We need the short shaft that carries a front crank of a stepping robot. Measure outward from the inner face of its bearing housing.

Two bearings 15 × 32 × 9 sit at 0 to 9 and 15 to 24 mm. The inner one must be stopped from moving inward. A 1 mm shim follows, then a keyless locking bush with a 15 mm bore from 25 to 50, which brings in the drive. The crank, bore 15 with a 5 mm keyway, sits from 50 to 62. An M5 screw pinches it at 56; the screw's axis passes 9 mm from the shaft's axis, opposite the key, and should also keep the crank from coming off.

The leg loads the crank with 300 N, 50 mm beyond the middle of the outer bearing. The drive belt pulls 350 N at 35 mm from the datum. Torque is 7 N m at 60 rpm. Wet cement is about. Quantity: 400 a year.

Bending governs here, since leg and belt both pull outside the bearings. At the outer bearing they add up to about 20 N m at worst (300 × 50 + 350 × 15.5 N mm). On a full 15 mm section that is 62 MPa, which stainless 303 carries without heat treatment, and it doesn't rust.

The stub is turned from bar, 67 mm long. The first 30 mm is 15.00 for the bearings. The remaining 37 is 14.96, so the locking bush and crank slide on. A 1.1 mm groove for a circlip ends at the datum, with 3.9 mm of shaft behind it.

The bush grips by friction, so its length stays plain. The only keyway lies under the crank, 10 mm long. Opposite it a notch 6 mm wide leaves a flat 6.25 from the axis. The pinch screw reaches to 6.5 and lies in the notch, so it blocks the crank from sliding off.

The model, in FreeCAD:

```python
"""Crank stub.

z runs outward from the stub's inner end; the brief's datum lies at z = 5.
The places ending in _Y, SHAFT_END and STUB_START count from the middle of the robot instead; there the datum is HOUSING_Y.
"""

import FreeCAD as App
import Part
from FreeCAD import Vector

X = Vector(1, 0, 0)
HUB_BORE = 15
HUB_KEY = 5
LEAD_IN = 0.5
HOUSING_Y, STEP_PULLEY_Y = 238, 263
CRANK_Y = 288
CRANK_T = 12
PINCH_AT = 9
NOTCH_W = 6
NOTCH_FLOOR = PINCH_AT - 2.75


def block(xs, ys, zs):
    """A box between two x, two y and two z."""
    return Part.makeBox(abs(xs[1] - xs[0]), abs(ys[1] - ys[0]), abs(zs[1] - zs[0]),
                        Vector(min(xs), min(ys), min(zs)))


def both(half):
    return (-half, half)


def turned(points):
    """Revolves a profile of (radius, z) points about z."""
    corners = [Vector(r, 0, z) for r, z in points]
    face = Part.Face(Part.makePolygon(corners + corners[:1]))
    return face.revolve(Vector(0, 0, 0), Vector(0, 0, 1), 360)


KEY_DEPTH = {3: (1.8, 1.4), 4: (2.5, 1.8), 5: (3, 2.3)}  # DIN 6885: in the shaft, in the hub


def key_seat(d, width, z, length):
    """A keyway in a shaft along z, toward +x."""
    x = d / 2 - KEY_DEPTH[width][0]
    r = width / 2
    low, high = z - length / 2 + r, z + length / 2 - r
    a, b = Vector(x, -r, low), Vector(x, r, low)
    c, e = Vector(x, r, high), Vector(x, -r, high)
    slot = Part.Wire([
        Part.Arc(a, Vector(x, 0, low - r), b).toShape(),
        Part.LineSegment(b, c).toShape(),
        Part.Arc(c, Vector(x, 0, high + r), e).toShape(),
        Part.LineSegment(e, a).toShape(),
    ])
    return Part.Face(slot).extrude(X * width)


SHAFT_END = CRANK_Y + CRANK_T
STUB_START = HOUSING_Y - 5
STUB_LENGTH = SHAFT_END - STUB_START
STUB_STEP = STEP_PULLEY_Y - STUB_START
INNER_R, OUTER_R = 15 / 2, 14.96 / 2
GROOVE_R, GROOVE_W = 14.3 / 2, 1.1
GROOVE_END = HOUSING_Y - STUB_START
CRANK_STUB = [
    (0, 0),
    (INNER_R - LEAD_IN, 0),
    (INNER_R, LEAD_IN),
    (INNER_R, GROOVE_END - GROOVE_W),
    (GROOVE_R, GROOVE_END - GROOVE_W),
    (GROOVE_R, GROOVE_END),
    (INNER_R, GROOVE_END),
    (INNER_R, STUB_STEP),
    (OUTER_R, STUB_STEP),
    (OUTER_R, STUB_LENGTH - LEAD_IN),
    (OUTER_R - LEAD_IN, STUB_LENGTH),
    (0, STUB_LENGTH),
]
STUB_KEY_Y, STUB_KEY_L = CRANK_Y + 5.5, 10
STUB_NOTCH = STUB_LENGTH - CRANK_T / 2


def notch(z):
    return block((-HUB_BORE / 2, -NOTCH_FLOOR), both(HUB_BORE / 2), (z - NOTCH_W / 2, z + NOTCH_W / 2))


stub = turned(CRANK_STUB)
stub = stub.cut(key_seat(HUB_BORE, HUB_KEY, STUB_KEY_Y - STUB_START, STUB_KEY_L))
stub = stub.cut(notch(STUB_NOTCH))

result = stub
Part.show(result)
```
